Inside a robot's wire feeder, a bought four-roll drive has to stand upright and keep its wire in line with an inlet and an outlet. This panel holds it. Datum: middle of the tray, underside, z up, in mm.
- Drive: 2.3 kg, on the panel's −y side, with its mounting face at y −20. Its motor, 62 in diameter, passes through at z 92. Two M6 screws with nuts at x ±38, z 46. The wire runs at z 102.
- Tray: floor 1.5 thick, in two halves that meet at x 0. M6 threads lie under it at x ±62, y 45; their screws come from above and hold panel and tray together.
- Room: x ±120, z up to 214.
- The arm shakes the drive with up to 3 g in any direction. The wire, 1.2 thick, comes in through a fixed bore of 3 and shouldn't be pressed against it.
- 300 a year.

Stiffness decides this one. At 3 g the drive pushes sideways with 2.3 × 9.81 × 3 = 68 N, about 90 mm above the fold. In 3 mm steel, 176 mm wide, the wall gives about 0.2 mm, and the foot, which is held only near its far end, adds about 0.5. That stays within the wire's 0.9 mm of play in the inlet. In 1.5 mm sheet both would give eight times as much. The stress at the fold is only 68 × 90 / 264 = 23 MPa.

So it is an L in 3 mm DC01, laser-cut and folded once. The foot runs back 79 mm under the motor and takes the two tray screws, one in each half. Being one piece, it also ties the halves of the floor together.

The motor's hole is 64 mm, 1 mm clear all round, so the two M6 screws place the drive and not the hole. The wall rises to z 196. Tumbling breaks the edges before powder coating.

CAD program (CadQuery, mm):

```python
"""Drive panel."""

import cadquery as cq

CLEAR = {3: 3.4, 4: 4.5, 5: 5.5, 6: 6.6, 8: 9, 10: 11, 12: 13.5}


def corners(x, y):
    return [(x, y), (-x, y), (-x, -y), (x, -y)]


SHEET = 1.5
SPACERS = corners(62, 45)
PANEL_Y = -20
PANEL_THICK = 3
PANEL_HALF = 88
PANEL_HIGH = 196
DRIVE_HOLES = [(-38, 46), (38, 46)]
DRIVE_MOTOR_Z = 92
DRIVE_MOTOR_D = 62

foot_end = SPACERS[0][1] + 14
inside_y = PANEL_Y + PANEL_THICK
foot_top = SHEET + PANEL_THICK

front = cq.Workplane("XZ", origin=(0, PANEL_Y, 0))
foot = cq.Workplane("XY", origin=(0, 0, foot_top))

# The folded sheet; the inside radius is one thickness
part = (
    cq.Workplane("YZ")
    .polyline([
        (PANEL_Y, PANEL_HIGH),
        (PANEL_Y, SHEET),
        (foot_end, SHEET),
        (foot_end, foot_top),
        (inside_y, foot_top),
        (inside_y, PANEL_HIGH),
    ])
    .close()
    .extrude(PANEL_HALF, both=True)
    .edges("|X and <Y and <Z")
    .fillet(2 * PANEL_THICK)
    .edges(cq.selectors.NearestToPointSelector((0, inside_y, foot_top)))
    .fillet(PANEL_THICK)
)

# Motor opening and drive holes in the upright, spacer holes in the foot
part = (
    part.copyWorkplane(front)
    .pushPoints([(0, DRIVE_MOTOR_Z)])
    .hole(DRIVE_MOTOR_D + 2, PANEL_THICK)
    .copyWorkplane(front)
    .pushPoints(DRIVE_HOLES)
    .hole(CLEAR[6], PANEL_THICK)
    .copyWorkplane(foot)
    .pushPoints(SPACERS[:2])
    .hole(CLEAR[6], PANEL_THICK)
)

result = part
```
